Everything in a toy excavator's cab stands on this part, which turns with it. Take the swivel's axis as datum, x forward, y left. Three upright walls, 2.5 mm thick and 67 mm long, stand at y = −31.75, −5.25 and 31.75, each with 9 mm tabs at x = ±22 and a 2 mm screw from below at x = 0, 10 and 0 respectively. M3 screws pass at 0, 0 (the pivot) and −23, 0 (to the turntable below). A 4.1 mm water tube dips through along y = −18.5, anywhere from x = −17 to 28.5. The wheels stand higher than the floor, with their inner faces 62.5 mm from the axis, and the cab turns 90 degrees each way. The arm loads it with about 0.13 N m. No glue; 20,000 a year.

This is a flat plate full of positions, so it is laser-cut from 2.5 mm plywood.

I make it 67 mm long, like the walls, and 73 mm wide. That leaves a 3.5 mm border outside the outer walls' slots, so the wood there doesn't split when the tabs are pressed in. With 4 mm corners it sweeps a radius of 47.9 mm and passes the wheels with 14.6 mm to spare.

The six slots are 8.94 × 2.44 mm, slightly tighter than the tabs, and hold the walls upright while the child turns the cab over to drive the screws. Those pass through 2.2 mm holes; the M3 screws get 3.2 mm.

The tube gets a round-ended slot 45.5 × 8 mm, about twice its own width, so that it can shift sideways as it moves without rubbing on the edges.

CAD program (build123d, mm):

```python
"""Cab floor."""

from build123d import *

T = 2.5  # modelling plywood
GRIP = 0.06  # a mortise is this much smaller than its tab
LONG_TAB = 9
TAPPING_HOLE = 2.2
M3_HOLE = 3.2
CORNER_R = 4
POST_L = 18
STOP_R = 23
CAB_L = 67
CAB_W = 66
FLOOR_W = 73
WALL_TAB_X = 22
MIDDLE_SCREW_X = 10
BOOM_BAY = POST_L + 2 * T + 1
WALL_Y = ((T - CAB_W) / 2, 1.5 * T + BOOM_BAY - CAB_W / 2, (CAB_W - T) / 2)  # right, middle, left
ARM_Y = (WALL_Y[0] + WALL_Y[1]) / 2
TUBE_WELL_X, TUBE_WELL_W = (-17, 28.5), 8  # the boom's tube dips through the floor as its ram stands up
WALL_SCREWS = list(zip((0, MIDDLE_SCREW_X, 0), WALL_Y))
STOP_SCREW = (-STOP_R, 0)


def holes(places, d):
    with Locations(*places):
        Circle(d / 2, mode=Mode.SUBTRACT)


def mortises(places, length, angle=0):
    with Locations(*places):
        Rectangle(length - GRIP, T - GRIP, rotation=angle, mode=Mode.SUBTRACT)


rear, front = TUBE_WELL_X
with BuildPart() as floor:
    with BuildSketch():
        RectangleRounded(CAB_L, FLOOR_W, CORNER_R)
        holes([(0, 0), STOP_SCREW], M3_HOLE)
        holes(WALL_SCREWS, TAPPING_HOLE)
        mortises([(x, y) for x in (-WALL_TAB_X, WALL_TAB_X) for y in WALL_Y], LONG_TAB)
        with Locations(((rear + front) / 2, ARM_Y)):
            SlotOverall(front - rear, TUBE_WELL_W, mode=Mode.SUBTRACT)
    extrude(amount=T)

result = floor.part
```
